Please design the body that plugs a vacuum nozzle into its holder and guides its sliding stem. Heights are from its lower face.

- Holder: ball groove, mouth 6.5 to 10.4, root Ø7 from 8.4 to 9.4; Ø9 land to 11.5; 20° cone (included) to the top at 21.6. Hard balls bear on the upper flank.
- Stem: Ø4.587, needing 0.008 to 0.018 mm play, which is also the air seal. Its top moves from 14.8 to 18.6.
- Cross pin in the stem: Ø2.012 × 8.6, centre moving from 3.3 to 7.1. You stop it at both ends and limit turning to 1° each way. It pulls down with 17 N.
- Spring round the stem: Ø6.1 outside, upper end at 2, up to 3 N.

Air leaves at the top through at least 2 mm². Static drains through you. Flux dirt gets in. 2,000 a year.

Hard balls and a sliding fit call for a steel that hardens, and flux for a stainless one: 420. It is turned from bar, slotted and bored, then hardened. The 4.6 mm bore is honed, with a 4.75 mm run-out at its top, and the cone is ground true to it. A conductive coat, masked from the bore, keeps the static path.

The pin's travel sets the slots: 2.3 to 8.1 mm up, with round ends. One is 2.05 mm wide and keys the pin to about 0.4°. The other is 2.2 mm and only stops it, so small errors between the two cannot pinch. A 0.8 mm hole at each slot's foot takes dirt that would otherwise lift the pin off its seat.

The spring sits in a recess 7.4 mm wide and 2 mm deep, which leaves 0.8 mm of skirt wall. Above the bore a 3 mm port gives 7 mm² for air. At the groove root the wall is 1.2 mm.

CAD program (build123d, mm):

```python
"""Shank."""

from math import radians, tan
from build123d import *

EDGE = 0.1  # edge break
ROOT_R = 0.2  # turned inside corners
SHANK_D, SHANK_L = 9, 21.6
SKIRT_H = 6.5
NECK_D, NECK_FROM, NECK_TO = 7, 8.4, 9.4
LAND_FROM, CONE_FROM = 10.4, 11.5
CONE_ANGLE, NOSE_R = 20, 0.4
NOSE_D = SHANK_D - 2 * (SHANK_L - CONE_FROM) * tan(radians(CONE_ANGLE / 2))
RECESS_D = 7.4
RECESS_H = 2  # its floor is the upper spring seat
GUIDE_D, GUIDE_H = 4.6, 19  # honed guide bore
RUNOUT_D, RUNOUT_W = 4.75, 1.1  # run-out for the hone
PORT_D = 3  # vacuum port
SLOT_FROM, SLOT_L = 2.3, 5.8
KEY_W = 2.05  # the near slot is close on the pin, and keys it to about 0.4 degrees
SLOT_W = {-1: KEY_W, 1: 2.2}  # by side; the far slot only stops the pin, so the two can't pinch it
SINK_D, SINK_Z = 3.2, 7  # 90 degree countersink at the slot's upper end, at the skirt's radius
RELIEF_D, RELIEF_Z = 0.8, 2  # dirt relief under the pin's seat
ON_BASE = (Align.CENTER, Align.CENTER, Align.MIN)


def half_section(*corners):
    """The outline to be revolved, from (diameter, height) corners."""
    return make_face(Wire.make_polygon([(d / 2, z) for d, z in corners]).edges())


def rings(piece, *corners):
    """The circular edges at (diameter, height) corners."""
    return [edge for edge in piece.edges().filter_by(GeomType.CIRCLE) for d, z in corners
            if abs(edge.radius - d / 2) + (edge.arc_center - Vector(0, 0, z)).length < 1e-4]


with BuildPart() as shank:
    with BuildSketch(Plane.XZ):
        half_section((RECESS_D, 0), (SHANK_D, 0), (SHANK_D, SKIRT_H), (NECK_D, NECK_FROM), (NECK_D, NECK_TO),
                     (SHANK_D, LAND_FROM), (SHANK_D, CONE_FROM), (NOSE_D, SHANK_L), (PORT_D, SHANK_L),
                     (PORT_D, RECESS_H), (RECESS_D, RECESS_H))
    revolve(axis=Axis.Z)
    Cylinder(GUIDE_D / 2, GUIDE_H, align=ON_BASE, mode=Mode.SUBTRACT)
    with Locations((0, 0, GUIDE_H - RUNOUT_W)):
        Cylinder(RUNOUT_D / 2, RUNOUT_W, align=ON_BASE, mode=Mode.SUBTRACT)
    fillet(rings(shank, (NOSE_D, SHANK_L)), NOSE_R)
    fillet(rings(shank, (NECK_D, NECK_FROM), (NECK_D, NECK_TO), (RECESS_D, RECESS_H)), ROOT_R)
    chamfer(rings(shank, (SHANK_D, 0), (RECESS_D, 0), (GUIDE_D, RECESS_H), (PORT_D, SHANK_L)), EDGE)
    # Pin slot, countersink and relief in both walls
    for side, width in SLOT_W.items():
        with BuildSketch(Plane.XZ), Locations((0, SLOT_FROM + SLOT_L / 2)):
            SlotOverall(SLOT_L, width, rotation=90)
        extrude(amount=SHANK_D, dir=(0, side, 0), mode=Mode.SUBTRACT)
        chamfer([edge for edge in shank.edges(Select.NEW) if side * edge.center().Y > NECK_D / 2], EDGE)
        with Locations(Plane((0, side * SHANK_D / 2, SINK_Z), z_dir=(0, -side, 0))):
            Cone(SINK_D / 2, 0, SINK_D / 2, align=ON_BASE, mode=Mode.SUBTRACT)
    with BuildSketch(Plane.XZ), Locations((0, RELIEF_Z)):
        Circle(RELIEF_D / 2)
    extrude(amount=SHANK_D, both=True, mode=Mode.SUBTRACT)

result = shank.part
```
